The outside of an exoskeleton's left hip drive needs a cover against dust, knocks and fingers. The datum is the hip axis on the frame's outer face. The drive's parts stand up to 19 mm off the frame, with a thin sensor lead over them, and 16.3 mm off it at 108 mm behind the axis. Screws of 2.9 mm come through the frame at 54 mm behind the axis and 34 mm above and below it, and at 134 mm behind and 35 mm above and below. The leg's arm leaves the drive 4.8 to 11.3 mm off the frame. It ends in a fork 42 mm wide, whose top edge passes 63.5 mm from the axis, and swings 132° forward and 27° back. The drive gives no push while the leg is behind the upright. An inner shell closes the wearer's side; its edge lies 0.2 mm from the cover's rim, save for a slot 7.8 mm wide in front and below, in which the arm swings. The cover also carries a screwed-on hub cap with a 44 mm disc and a tail reaching 50 mm back, a 17 × 3.5 × 5 mm light 111 mm behind and 40 mm above the axis, and one M3 screw of a rear cover, 163 mm behind and 12 mm above it. The drive's heat must get out. 500 a year.

A thin, curved cover with bosses and windows suits injection moulding. PA6 takes knocks, and the walls are 2 mm. As far as 77 mm behind the axis the outer face stands 23 mm off the frame, which leaves 21 mm inside for the drive and its lead. Farther back it curves inward; at 108 mm it leaves 17 mm, and clears the drive by 0.7 mm.

The nose is round, with a radius of 55.5 mm, so the fork can swing past it. Its rim stops 12 mm off the frame, and the leg's arm passes under it. Behind the hip the lower edge is cut up in a relief, to clear the fork when the leg is fully back, and a lip along the relief keeps the opening narrow. The fork stops 2 mm from this edge and can nip a finger. Only the leg pushes it there, not the drive, but the wearer must be warned of it. A gap safe for fingers, 25 mm, would lay the drive bare. So a yellow label with the sign for crushed hands, ISO 7010-W024, is stuck on above the relief, where he sees it as he puts the exoskeleton on. It measures 17 mm along each side and lies in a recess 0.3 mm deep, so that its edges don't catch and peel.

Four bosses reach down to the frame, with 2.3 mm pilot holes, so none of their screws shows outside. The cap sits in a recess of a raised hub. Nine slits above and nine below, 1.7 mm wide, let the heat out. The wall is thickened behind the rear cover's screw, where a threaded insert goes in. That hole lies across the mould's pull and is drilled.

The model, in CadQuery:

```python
"""Hip shell left, drawn as the right one and mirrored at the end.

The origin is on the hip axis in the wearer's middle, 210 inward of the frame's outer face. x runs back and z up; the left hip lies at -y.
"""

from math import acos, asin, atan2, cos, degrees, dist, hypot, pi, radians, sin, tan
import cadquery as cq

WALL = 2
DRAFT = 1
PILOT, SMALL_PILOT, INSERT = 2.3, 1.7, 4  # holes for thread-forming screws of 2.9 and 2.2, and for heat-set inserts M3
BOSS_D = 6.4
NOSE_X, NOSE_Z, NOSE_R = 3, 3.5, 55.5
SIDE_Y = 233
INNER_T = 1.6
RIM_DEPTH = 11
SPLIT_Y = 19
HIP_SHELL_END = 245
WAIST_PLAN = [(NOSE_X, SIDE_Y, 0), (77, 103, -130), (170.5, 154.5, -25), (154, 71, -60), (214, SPLIT_Y, 0)]  # circles that the outer face runs round
HIP_SECTION = [(0, 0), (0, 44.5, 8), (-8, NOSE_R - 0.3, 3.5), (-RIM_DEPTH, NOSE_R)]  # outward, up from the nose's centre
COVER_SCREW = (168, 12)  # along the outer face from the nose's centre, height
FORK_RELIEF = [(16, -56), (26, -50), (41, -45, 6), (50, -45, 6), (81, -56)]  # clears the fork by 2 with the leg fully back, and runs out gently behind it
SIGN_SEAT, SIGN_DEPTH = [(26, -36.5, 1.5), (46, -36.5, 1.5), (36, -19.2, 1.5)], 0.3  # for the label that warns of the fork, on the flat face above the relief
VENT_X, VENTS, VENT_PITCH, VENT_W, VENT_H, VENT_SLANT = 71.5, 9, 3.2, 1.7, (46.5, 53), 3.5
RIM_MARKS, RIM_MARK = (84, 92, 100), (2.4, 0.6)  # over the upper vent: x; wide, deep
HIP_LIGHT = (108, 40)  # along the outer face from the nose's centre, height
LIGHT = (17, 3.5, 5)  # LED bar
CAP_D = 44
CAP_TAIL = (50, 9)
CAP_BOSS = (4.6, 1.3)  # diameter, height
CAP_GATE, GATE_WELL = (17, 0), (6, 0.7)  # the cap is gated on its back, and the scar lies in a well of its seat: diameter, depth
CAP_SCREWS = [(x, y) for x in (-11.7, 11.7) for y in (-11.7, 11.7)] + [(46, 0)]
CAP_SEAT_Y, HUB_RISE, HUB_SLOPE = SIDE_Y + 0.2, 2.5, 3.5
SHELL_BOSSES = [(x, s * y) for x, y in ((54, 34), (134, 35)) for s in (1, -1)]
FRAME_Y = 210


def rectangle(length, width, corner=0, x=0, y=0):
    return [(x + a * length / 2, y + b * width / 2, corner) for a, b in ((-1, -1), (1, -1), (1, 1), (-1, 1))]


def flipped(points):
    return [(p[0], -p[1], *p[2:]) for p in points[::-1]]


def area_of(points):
    return sum(a[0] * b[1] - a[1] * b[0] for a, b in zip(points, points[1:] + points[:1])) / 2


def sketch(points, z=0, plane="XY"):
    """Lines and arcs through the corners (x, y) or (x, y, radius)."""
    points = points if area_of(points) > 0 else points[::-1]
    spots = [cq.Vector(p[0], p[1], 0) for p in points]
    outline = cq.Workplane(plane).workplane(offset=z)
    for k, p in enumerate(points):
        here = start = spots[k]
        is_round = len(p) > 2 and p[2] > 0
        if is_round:
            u, v = (spots[k - 1] - here).normalized(), (spots[(k + 1) % len(spots)] - here).normalized()
            half = acos(u.dot(v)) / 2
            start = here + u * (p[2] / tan(half))
            middle = here + (u + v).normalized() * (p[2] / sin(half) - p[2])
            end = here + v * (p[2] / tan(half))
        outline = outline.lineTo(start.x, start.y) if k else outline.moveTo(start.x, start.y)
        if is_round:
            outline = outline.threePointArc(middle, end)
    return outline.close()


def inset(points, by, open_edge=False):
    """The outline moved inward; with open_edge, its closing edge stays."""
    hand, out = (1 if area_of(points) > 0 else -1), []
    for k, p in enumerate(points):
        a, b = points[k - 1], points[(k + 1) % len(points)]
        (ux, uy), (vx, vy) = [((q[0] - o[0]) / dist(o[:2], q[:2]), (q[1] - o[1]) / dist(o[:2], q[:2])) for o, q in ((a, p), (p, b))]
        du, dv = (0 if open_edge and k == 0 else by * hand), (0 if open_edge and k == len(points) - 1 else by * hand)
        turn = ux * vy - uy * vx
        x, y = ((du * vx - dv * ux) / turn, (du * vy - dv * uy) / turn) if abs(turn) > 1e-6 else (-uy * du, ux * du)
        radius = max(p[2] - (by if turn * hand > 0 else -by), 0.5) if len(p) > 2 and p[2] else 0
        out.append((p[0] + x, p[1] + y, radius))
    return out


def prism(points, z0, z1, draft=0, plane="XY"):
    """The outline at z0, drawn to z1, narrowing by the draft."""
    if not draft:
        return sketch(points, z0, plane).extrude(z1 - z0)
    top = inset(points, abs(z1 - z0) * tan(radians(draft)))
    return cq.Workplane(obj=cq.Solid.makeLoft([sketch(points, z0, plane).val(), sketch(top, z1, plane).val()], True))


def posts(spots, d, z0, z1, draft=0, plane="XY"):
    """Cylinders or cones from d at z0, drawn to z1, narrowing by the draft."""
    height, base, way = abs(z1 - z0), cq.Vector(0, 0, 0), cq.Vector(0, 0, 1 if z1 > z0 else -1)
    if draft:
        post = cq.Solid.makeCone(d / 2, d / 2 - height * tan(radians(draft)), height, base, way)
    else:
        post = cq.Solid.makeCylinder(d / 2, height, base, way)
    return cq.Workplane(plane).workplane(offset=z0).pushPoints(spots).eachpoint(lambda spot: post.moved(spot), True).combine()


def course(*circles):
    """Legs (x, y, heading, length, radius) of a line that runs round the circles (x, y, radius; + turns left, 0 is an end)."""
    legs = []
    for (x0, y0, r0), (x1, y1, r1) in zip(circles, circles[1:]):
        span = hypot(x1 - x0, y1 - y0)
        heading = atan2(y1 - y0, x1 - x0) - asin((r1 - r0) / span)
        if legs:
            x, y, before = leg_end(legs[-1])
            legs.append((x, y, before, abs(r0) * ((heading - before) * (1 if r0 > 0 else -1) % (2 * pi)), r0))
        legs.append((x0 + r0 * sin(heading), y0 - r0 * cos(heading), heading, (span**2 - (r1 - r0) ** 2) ** 0.5, 0))
    return legs


def leg_end(leg, length=None):
    x, y, heading, full, r = leg
    length = full if length is None else length
    if not r:
        return x + length * cos(heading), y + length * sin(heading), heading
    after = heading + length / r
    return x + r * (sin(after) - sin(heading)), y - r * (cos(after) - cos(heading)), after


def stretch(legs, start, end):
    """The part of a course between two distances along it."""
    out = []
    for leg in legs:
        a, b = max(start, 0), min(end, leg[3])
        if b - a > 1e-6:
            out.append((*leg_end(leg, a), b - a, leg[4]))
        start, end = start - leg[3], end - leg[3]
    return out


def station(legs, s, left=0, z=0):
    """The plane that touches a course at a distance along it: x ahead, z to the left."""
    for leg in legs:
        if s <= leg[3] or leg is legs[-1]:
            x, y, heading = leg_end(leg, s)
            return cq.Plane((x - left * sin(heading), y + left * cos(heading), z), (cos(heading), sin(heading), 0), (-sin(heading), cos(heading), 0))
        s -= leg[3]


def swept(section, legs):
    """A section (to the left, z) drawn along a course."""
    body = cq.Workplane()
    for x, y, heading, length, r in legs:
        across = cq.Plane((x, y, 0), (-sin(heading), cos(heading), 0), (cos(heading), sin(heading), 0))
        face = sketch(section, plane=across)
        body = body.union(face.revolve(degrees(length / abs(r)), (r, 0), (r, r)) if r else face.extrude(length))
    return body


def walled(half, wall):
    """The half section of a shell, from its middle to its rim, with its wall."""
    return half + wall_line(half, wall)[::-1]


def wall_line(half, wall):
    """The half section moved inward by the wall."""
    line = inset(half + flipped(half[1:]), wall)[: len(half)]
    slope = (half[-1][1] - half[-2][1]) / (half[-1][0] - half[-2][0])
    return line[:-1] + [(half[-1][0], line[-1][1] + slope * (half[-1][0] - line[-1][0]))]


def nosed(half, legs):
    """A half section turned round the nose, and drawn with its mirror image along a course."""
    x, y = legs[0][:2]
    nose = sketch(half, plane=cq.Plane((x, y, 0), (0, 1, 0), (1, 0, 0))).revolve(180, (0, 0), (-1, 0))
    return nose.union(swept(half[1:-1] + flipped(half[1:-1]), legs)).translate((0, 0, NOSE_Z))


SIDEWAYS = cq.Plane((0, 0, 0), (1, 0, 0), (0, 1, 0))  # sketches seen from the right: x back, y down, z outward
WAIST = course(*WAIST_PLAN)
HIP_COURSE = stretch(WAIST, 0, HIP_SHELL_END)


def cap_outline(grow=0):
    """The hub cap's disc and tail."""
    length = CAP_TAIL[0] + grow
    return (
        cq.Sketch()
        .circle(CAP_D / 2 + grow)
        .push([(length / 2, 0)])
        .rect(length, CAP_TAIL[1] + 2 * grow)
        .reset()
        .clean()
        .vertices("<X")
        .fillet(9 - grow)
        .reset()
        .vertices(">X")
        .fillet(1.5 + grow / 2)
        .reset()
    )


HIP_LIGHT_AT = station(WAIST, HIP_LIGHT[0], z=HIP_LIGHT[1])
COVER_SCREW_AT = station(WAIST, COVER_SCREW[0], z=COVER_SCREW[1])


def make_hip_shell_right():
    inside = SIDE_Y - WALL
    shell = nosed(walled(HIP_SECTION, WALL), HIP_COURSE)
    hub = (
        cq.Workplane(SIDEWAYS)
        .workplane(offset=SIDE_Y - 0.5)
        .placeSketch(cap_outline(1.8 + HUB_SLOPE), cap_outline(1.8).moved(cq.Location(cq.Vector(0, 0, HUB_RISE + 0.5))))
        .loft(ruled=True)
    )
    cap_seat = cq.Workplane(SIDEWAYS).workplane(offset=CAP_SEAT_Y).placeSketch(cap_outline(0.2)).extrude(5)
    shell = shell.union(hub).cut(cap_seat)

    bosses = posts(SHELL_BOSSES, BOSS_D, FRAME_Y, SIDE_Y, -DRAFT / 2, SIDEWAYS)
    shell = shell.union(bosses.cut(swept(rectangle(30, 90, 0, 15 - WALL / 2), stretch(WAIST, 0, 170))))
    for x, y in SHELL_BOSSES:
        wall_y = min(inside, WAIST_PLAN[1][1] + ((-WAIST_PLAN[1][2] - WALL) ** 2 - max(x - WAIST_PLAN[1][0], 0) ** 2) ** 0.5)
        shell = shell.cut(posts([(x, y)], PILOT, FRAME_Y, wall_y + 0.6, DRAFT / 2, SIDEWAYS))

    shell = shell.union(prism(rectangle(22, 22), -1, -4.5, 60, COVER_SCREW_AT))  # thickened for the rear cover's screw
    shell = shell.union(posts(CAP_SCREWS, CAP_BOSS[0], inside - CAP_BOSS[1], inside + 0.5, -DRAFT, SIDEWAYS))
    shell = shell.cut(posts(CAP_SCREWS, SMALL_PILOT, inside - CAP_BOSS[1], CAP_SEAT_Y + 1, plane=SIDEWAYS))
    shell = shell.cut(posts([CAP_GATE], GATE_WELL[0], CAP_SEAT_Y, CAP_SEAT_Y - GATE_WELL[1], 30, SIDEWAYS))
    shell = shell.cut(prism(flipped(SIGN_SEAT), SIDE_Y - SIGN_DEPTH, SIDE_Y + 1, -DRAFT, SIDEWAYS))
    for x in RIM_MARKS:
        shell = shell.cut(prism(rectangle(RIM_MARK[0], 2 * RIM_MARK[1], 0, x, -NOSE_Z - NOSE_R), SIDE_Y - 2 * RIM_DEPTH, SIDE_Y, plane=SIDEWAYS))

    for side in (1, -1):
        low, high = [side * h - NOSE_Z for h in VENT_H]
        for k in range(VENTS):
            x = VENT_X + VENT_SLANT * (side > 0) + k * VENT_PITCH
            slit = [(x, low), (x + VENT_W, low), (x + VENT_W + VENT_SLANT * -side, high), (x + VENT_SLANT * -side, high)]
            shell = shell.cut(prism(slit, SIDE_Y + 1, SIDE_Y - 16, DRAFT, SIDEWAYS))

    lean = 4 * tan(-atan2(HIP_LIGHT_AT.xDir.y, HIP_LIGHT_AT.xDir.x))
    window = [(-LIGHT[0] / 2 - 0.1, 1), (-LIGHT[0] / 2 - 0.1, -4), (LIGHT[0] / 2 + 0.1 + lean, -4), (LIGHT[0] / 2 + 0.1, 0), (LIGHT[0] / 2 + 0.1, 1)]
    shell = shell.cut(prism(window, -LIGHT[1] / 2 - 0.05, LIGHT[1] / 2 + 0.05, plane=cq.Plane(HIP_LIGHT_AT.origin, HIP_LIGHT_AT.xDir, cq.Vector(0, 0, 1))))

    # a lip over the relief keeps the slot narrow there too
    lip = prism(inset(flipped(FORK_RELIEF), -INNER_T), SIDE_Y - RIM_DEPTH, SIDE_Y, -DRAFT, SIDEWAYS)
    under_face = [(SIDE_Y + out, NOSE_Z - up, *corner) for out, up, *corner in wall_line(HIP_SECTION, WALL / 2) + [(-RIM_DEPTH, 0)]]
    shell = shell.union(lip.intersect(prism(under_face, NOSE_X, VENT_X, plane="YZ")))
    shell = shell.cut(prism(flipped(FORK_RELIEF), FRAME_Y, SIDE_Y + 1, plane=SIDEWAYS))

    return shell.cut(posts([(0, 0)], INSERT, 0.1, -6, plane=COVER_SCREW_AT))


part = make_hip_shell_right()

result = part.mirror("XZ")
```
